A drone measures its drift and height with a small sensor that looks down beside its nose. Design the box that holds it.

The box mounts on a vertical nylon cheek. Datum: the M3 threaded insert in the cheek's outer face. A 4 mm dowel, 2 mm long, stands on that face 2 mm aft of the datum and 7 mm below it. The cheek reaches 27 mm ahead of the datum, 7 mm aft, 7 mm above and 11 mm below. Its 7 mm hole for the sensor's lead is 10 mm ahead of the datum and 1 mm below it.

The sensor weighs 4 g and is 19.4 mm long, 10.4 mm wide and 11.7 mm high. Its underside belongs 9 mm below the datum. In it are a 7 mm lens, 17 mm ahead of the datum, and a 3 mm range window, 7.8 mm ahead; both lie 6.5 mm out from the cheek. The lens needs a clear cone of at least 45°, but low sun must not reach it from the side. The sensor's lead leaves through the cheek. We build 100 a year.

With the cheek as its lid, the box needs only one open side. A pocket of 20 x 11 x 12 mm takes the sensor with about 0.3 mm to spare at its sides, and the lead goes straight out through the cheek. Glue keeps the sensor from shaking in the pocket. The floor and the outer wall are 2 mm thick. At 100 a year it is sintered in PA12.

Under the lens a tube with a 9 mm bore reaches 5 mm below the box. With the floor, its rim is 7 mm from the lens. Seen from the lens's centre, that leaves a cone of about 65°, wide enough for the view, while it shades the lens from low sun. The range window needs only a 3.5 mm hole.

One M3 screw passes through a solid block behind the pocket, with its head sunk 1.5 mm. A single screw would let the box turn, so a 4.3 mm blind hole fits over the dowel. A shallow slot on the outer face runs forward from the screw. It is 0.6 mm deep, so where it passes over the pocket the outer wall is 1.4 mm thick.

CAD program (CadQuery, mm):

```python
"""Sensor housing. The brief's datum lies at x = 2, y = -33, z = -18; -x points ahead, -y out from the cheek, z up. The cheek closes the pocket."""

import cadquery as cq

CLEAR_M3 = 3.4
LEAD_IN = 0.5
HEAD_ROOM_D = 6.2
PRINT_PLAY = 0.3
POD_X = (-25, 9)
POD_Y = (-46, -33)
POD_Z = (-29, -11)
FLOW_X, FLOW_Z, FLOW_DEEP = (-23, -3), (-27, -15), 11
SHROUD_X, SHROUD_D, SHROUD_BORE, SHROUD_L, RANGER_X, RANGER_D = -15, 12, 9, 5, -5.8, 3.5
PIVOT = (2, -18)
PIVOT_SINK = 1.5
PIVOT_SLOT = (14, 5, 0.6)
DOWEL = (4, -25)
DOWEL_D = 4

FLOW_Y = POD_Y[1] - FLOW_DEEP / 2 - 1

# Both look along -y: one on the cheek, one on the outer face
CHEEK = cq.Workplane("XZ", origin=(0, POD_Y[1], 0))
OUTER = cq.Workplane("XZ", origin=(0, POD_Y[0], 0))
POD_FLOOR = cq.Workplane("XY", origin=(0, 0, POD_Z[0]))
SHROUD_END = cq.Workplane("XY", origin=(0, 0, POD_Z[0] - SHROUD_L))

result = (
    cq.Workplane("XZ", origin=(0, POD_Y[1], 0))
    .moveTo(sum(POD_X) / 2, sum(POD_Z) / 2)
    .rect(POD_X[1] - POD_X[0], POD_Z[1] - POD_Z[0])
    .extrude(POD_Y[1] - POD_Y[0])
    .edges("|Y")
    .fillet(1.5)
    .faces("<Y")
    .edges()
    .chamfer(LEAD_IN)
    # shroud
    .copyWorkplane(SHROUD_END)
    .moveTo(SHROUD_X, FLOW_Y)
    .circle(SHROUD_D / 2)
    .extrude(SHROUD_L)
    # pocket, open to the cheek
    .copyWorkplane(CHEEK)
    .moveTo(sum(FLOW_X) / 2, sum(FLOW_Z) / 2)
    .rect(FLOW_X[1] - FLOW_X[0], FLOW_Z[1] - FLOW_Z[0])
    .cutBlind(FLOW_DEEP)
    # sensor bores up into the pocket
    .copyWorkplane(SHROUD_END)
    .moveTo(SHROUD_X, FLOW_Y)
    .circle(SHROUD_BORE / 2)
    .cutBlind(FLOW_Z[0] - POD_Z[0] + SHROUD_L)
    .copyWorkplane(POD_FLOOR)
    .moveTo(RANGER_X, FLOW_Y)
    .circle(RANGER_D / 2)
    .cutBlind(FLOW_Z[0] - POD_Z[0])
    # pivot screw and its slot
    .copyWorkplane(OUTER)
    .pushPoints([PIVOT])
    .cboreHole(CLEAR_M3, HEAD_ROOM_D, PIVOT_SINK)
    .copyWorkplane(OUTER)
    .pushPoints([(PIVOT[0] - (PIVOT_SLOT[0] - PIVOT_SLOT[1]) / 2, PIVOT[1])])
    .slot2D(*PIVOT_SLOT[:2])
    .cutBlind(-PIVOT_SLOT[2])
    # dowel
    .copyWorkplane(CHEEK)
    .moveTo(*DOWEL)
    .circle((DOWEL_D + PRINT_PLAY) / 2)
    .cutBlind(2.5)
)
```
